This rigid base of a single-use microneedle patch holds a 25.2 mm soluble film, 0.6 mm thick with a 0.4 mm bevel underneath, on a 23 mm tape 0.1 mm thick, centres it within 0.2 mm, and may stand at most 0.4 mm above it where it can touch skin. Its flat back, the datum, meets a plunger with two 3.2 mm round sockets and, crossing them, two radial slots of 3.2 x 6.2 mm, all centred on a 15.5 mm circle, 2.5 mm deep and chamfered 0.4 mm; two opposed pads, one in each round socket, press with 0.5 N each, 0.6 to 1.2 mm from the back, and must hold the 1.3 g patch yet release it below 0.5 N. It takes 10 N in use and a brief 55 N over the central 6 mm while standing on its coupling alone, must stay within 30 mm across, and is needed 10,000 times a year.

The disc must be stiff, light and repeatable at its coupling, so I injection mould it in ABS with a 1.2 mm floor. Stress at 55 N remains to be tested.

A 25.5 mm seat leaves the film 0.15 mm a side; holding the seat's diameter to 0.08 mm keeps that below 0.2 mm. The rim stands 0.2 mm above the film with a rounded crown, and thickens toward the floor so that it fills.

Two studs, 3 mm across, and two 3 x 6 mm lugs enter the sockets by 1.8 mm. The studs are straight, so the pads get no slope to push them out: at a friction of 0.15 to 0.4 they hold 0.15 to 0.4 N. The lugs carry 1.5 degrees of draft. Tips rounded to 0.5 mm lead in, and the 0.25 mm root fillets clear the sockets' chamfers.

Coring 1.8 mm deep from the floor side leaves 1.2 mm at each tip, equal to the floor, which limits sink marks.

The model, in build123d:

```python
"""Carrier disc."""

from math import radians, tan
from build123d import *

DISC_D = 26.5
WALL = 1.2  # with the film it bears a brief 55 N on the needles, standing on studs and lugs alone
RIM_W = 0.5
RIM_H = 0.2  # above the film
RIM_R = 0.2  # the rim may touch the skin, so its crown is round
BACK_EDGE_R = 0.3
FLOOR_R = 0.25
SEAT_CHAMFER = 0.4  # the rim thickens toward the floor, so that it fills
DRAFT = 1.5
SEAT_D = DISC_D - 2 * RIM_W
DOCK_CIRCLE_D = 15.5
DOCK_H = 1.8
DOCK_W = 3
LUG_L = 6
DOCK_TIP_R = 0.5  # lead-in to the applicator's sockets and pads
DOCK_ROOT_R = 0.25
CORING_W = 1.2  # studs and lugs are cored from under the tape, so that the floor doesn't sink
CORING_R = 0.3
CORING_MOUTH_R = 0.3
TAPE_T = 0.1
FILM_T = 0.6  # a cast film may be thinner, but this is the least broad wall that the shop moulds; a low rim fills at less


def lean(height, angle):
    """How far a drafted face moves sideways over that height."""
    return height * tan(radians(angle))


def stud_places():
    return GridLocations(0, DOCK_CIRCLE_D, 1, 2)


def lug_places():
    return GridLocations(DOCK_CIRCLE_D, 0, 2, 1)


def dock_cross(width):
    """Two studs and two lugs of that width, on the centres of the applicator face."""
    with BuildSketch(mode=Mode.PRIVATE) as cross:
        with stud_places():
            Circle(width / 2)
        with lug_places():
            SlotCenterToCenter(LUG_L - DOCK_W, width)
    return cross.sketch


height = WALL + TAPE_T + FILM_T + RIM_H
with BuildPart() as disc:
    # Floor and rim
    with BuildSketch(Plane.XZ) as section:
        Polygon(
            (0, 0),
            (DISC_D / 2, 0),
            (DISC_D / 2 - lean(height, DRAFT), height),
            (SEAT_D / 2 + lean(height - WALL - SEAT_CHAMFER, DRAFT), height),
            (SEAT_D / 2, WALL + SEAT_CHAMFER),
            (SEAT_D / 2 - SEAT_CHAMFER, WALL),
            (0, WALL),
            align=None,
        )
        fillet(section.vertices().group_by(Axis.Y)[-1], RIM_R)
        fillet(section.vertices().group_by(Axis.Y)[1].sort_by(Axis.X)[-1], FLOOR_R)
        fillet(section.vertices().group_by(Axis.Y)[0].sort_by(Axis.X)[-1], BACK_EDGE_R)
    revolve(axis=Axis.Z)

    # Straight studs, which are gripped
    with BuildSketch():
        with stud_places():
            Circle(DOCK_W / 2)
    extrude(amount=-DOCK_H)

    # Drafted lugs, too long for the round sockets, so that the disc can't go on a quarter turn out; half a turn still fits
    with BuildSketch():
        with lug_places():
            SlotCenterToCenter(LUG_L - DOCK_W, DOCK_W + 2 * lean(DOCK_H, DRAFT))
    extrude(amount=-DOCK_H, taper=DRAFT)
    fillet(disc.edges().group_by(Axis.Z)[0], DOCK_TIP_R)
    back_face = disc.faces().filter_by(Plane.XY).group_by(Axis.Z)[1][0]
    fillet(back_face.inner_wires().edges(), DOCK_ROOT_R)

    # Coring
    with BuildSketch(Plane.XY.offset(WALL)):
        add(dock_cross(CORING_W))
    extrude(amount=-DOCK_H, taper=DRAFT, mode=Mode.SUBTRACT)
    fillet(disc.edges(Select.LAST).group_by(Axis.Z)[0], CORING_R)
    floor = disc.faces().filter_by(Plane.XY).filter_by_position(Axis.Z, WALL / 2, WALL + TAPE_T)[0]
    fillet(floor.inner_wires().edges(), CORING_MOUTH_R)

result = disc.part
```
